A display chair leans back 10° when a rod pushes down on a hinged leaf beneath it. Please design that leaf; we need 40 a year.

Datum: chair centre, x right, y back, z up from the leaf's underside. It lies on another flat leaf and turns on two hinges with 2 mm pins. One pin runs along y at x = 59, z = 5, held in lugs whose inner faces are at y = -19.8 and 41.8. The others run along x at y = 59, z = 5, and stand 2.5 mm out of posts whose inner faces are at x = ±49. The chair's floor is at z = 8.

The rod presses at (27, 32). Two more, up to 4.6 mm across, pass through at (-3, 32) and (33, 32), and so does an upright strap filling x 5 to 11, y 43 to 44. Worst case, a visitor leaning on the seat: 280 N down at the rod, while the rear pins pull up with 164 N together. Dry, indoors.

The leaf has to be thin, carry hinge eyes on two sides and resist bending between the rod and the rear pins. One piece of 1.5 mm S355 sheet does this: laser-cut, with four lugs bent up, then blackened.

The eyes are drilled 2.1 mm after bending, so that each pair lines up and turns freely. The rear lugs measure 97.4 mm over their outsides, 0.3 mm clear of each post. The side lugs stand 0.2 mm inside their neighbours.

Bending is worst along the row of rods. There 66 mm of width remains, so in 1 mm sheet the stress would be 164 × 27/(66 × 1²/6) = 403 MPa. That passes the 355 MPa yield at the surface, though not through the whole thickness, so a leaning visitor might leave a slight set. The big window on the left runs across that row and saves about 17 g, but filling it would hardly help. The rod stands off centre: with the 116 N of weight midway between the posts, the right rear pin takes (280 × 75 − 116 × 48)/96 = 161 N of the 164 N. So the load stays right of the window, where 59 mm of width remains, and the stress in 1 mm sheet would be nearer 164 × 27/(59 × 1²/6) = 450 MPa.

So the sheet is 1.5 mm thick, and the stress is 164 × 27/(59 × 1.5²/6) = 200 MPa, below yield. The extra 0.5 mm lies on top of the leaf and inside its lugs, so the lugs keep their clearances outside, and the rear pins still reach 0.7 mm past them inside. The rod's designer is asked to end the rod 0.5 mm higher than a 1 mm leaf would need, which its end screw allows. The rod presses at one point, so the load isn't spread evenly over that width, and the leaf still needs a test.

Two 6 mm holes pass the other rods, and a 9 × 4 mm slot passes the strap.

CAD program (CadQuery, mm):

```python
"""Tip leaf."""

import math
import cadquery as cq

FREE = 0.1
CHAIR = 126
POST = 14
SPAN = CHAIR - 2 * POST  # between the posts
CAM_GAP = 4
CAM_T = 2
LEVER_PITCH = CAM_T + CAM_GAP
LEVER_X = {name: -9 + k * LEVER_PITCH for k, name in enumerate(("strum", "rock right", "turn", "nod", "eyelid", "mouth", "tip", "rock left"))}
PUSH_Y = 32
LEAF_T, LEAF_BAR, LEAF_Y, LEAF_NEST, LUG_W, LUG_R = 1, 7, (-20, 42), 1.2, 7, 2.6
HINGE_AT, HINGE_Z, HINGE_PIN_D = 59, 7, 2
TIP_LEAF_T = 1.5  # 1 mm would yield under a leaning visitor; the two leaves below are LEAF_T thick
TIP_LEAF_X, TIP_WINDOW, FOOT_HOLE_D = SPAN / 2 - 0.3 - 2 * TIP_LEAF_T, (-12, 45), 6  # the window's right and rear edges
KEEPER_X, KEEPER_Y, KEEPER_W = 8, LEAF_Y[1] + 1.5 * LEAF_T, 6


def lug(start, end, outer):
    """A hinge lug and its bend along start to end, leading off to its right; its eye stands over the outer end (0 or LUG_W) of its root."""
    t, c = TIP_LEAF_T, math.sqrt(0.5)
    bend = (
        cq.Workplane("YZ", origin=(0, 0, 2 * t))
        .moveTo(0, -2 * t)
        .threePointArc((-2 * t * c, -2 * t * c), (-2 * t, 0))
        .lineTo(-t, 0)
        .threePointArc((-t * c, -t * c), (0, -t))
        .close()
        .extrude(LUG_W)
    )

    inner = LUG_W - outer
    rise = HINGE_Z - 2 * LEAF_T - 2 * t
    root = cq.Workplane("XZ", origin=(0, -t, 2 * t))
    ear = (
        root.polyline([(inner, 0), (outer, 0), (outer, rise + LUG_R - 0.1), (inner, rise)])
        .close()
        .extrude(t)
        .union(root.moveTo(outer, rise).circle(LUG_R).extrude(t))
        .intersect(root.moveTo(0, 2 * LUG_W).rect(4 * LUG_W, 4 * LUG_W).extrude(t))  # the ear ends where the bend begins
        .cut(root.moveTo(outer, rise).circle((HINGE_PIN_D + FREE) / 2).extrude(t))
    )

    along = (end[0] - start[0], end[1] - start[1], 0)
    place = cq.Plane(origin=(*start, 0), xDir=along, normal=(0, 0, 1)).location
    return cq.Workplane(obj=bend.union(ear).val().moved(place))


inset = 2 * LEAF_NEST + 2 * (TIP_LEAF_T - LEAF_T)  # thicker lugs grow inwards
front, back = LEAF_Y[0] + inset, LEAF_Y[1] - inset

window_w = TIP_WINDOW[0] + TIP_LEAF_X - LEAF_BAR
window_h = TIP_WINDOW[1] - front - LEAF_BAR
window = (
    cq.Workplane("XY")
    .center(TIP_WINDOW[0] - window_w / 2, TIP_WINDOW[1] - window_h / 2)
    .rect(window_w, window_h)
    .extrude(TIP_LEAF_T)
    .edges("|Z")
    .fillet(3)
)
keeper_slot = (
    cq.Workplane("XY")
    .center(KEEPER_X, KEEPER_Y)
    .rect(KEEPER_W + 3, 4)
    .extrude(TIP_LEAF_T)
    .edges("|Z")
    .fillet(1)
)
foot_holes = (
    cq.Workplane("XY")
    .pushPoints([(LEVER_X[move], PUSH_Y) for move in ("rock right", "rock left")])
    .circle(FOOT_HOLE_D / 2)
    .extrude(TIP_LEAF_T)
)

piece = (
    cq.Workplane("XY")
    .polyline([
        (-TIP_LEAF_X, front),
        (HINGE_AT, front),
        (HINGE_AT, back),
        (TIP_LEAF_X, back),
        (TIP_LEAF_X, HINGE_AT),
        (-TIP_LEAF_X, HINGE_AT),
    ])
    .close()
    .extrude(TIP_LEAF_T)
    .cut(window)
    .cut(keeper_slot)
    .cut(foot_holes)
)

# The hinge lugs (start, end, outer)
for start, end, outer in (
    ((HINGE_AT - LUG_W, front), (HINGE_AT, front), LUG_W),
    ((HINGE_AT, back), (HINGE_AT - LUG_W, back), 0),
    ((-TIP_LEAF_X, HINGE_AT), (-TIP_LEAF_X, HINGE_AT - LUG_W), 0),
    ((TIP_LEAF_X, HINGE_AT - LUG_W), (TIP_LEAF_X, HINGE_AT), LUG_W),
):
    piece = piece.union(lug(start, end, outer))

result = piece
```
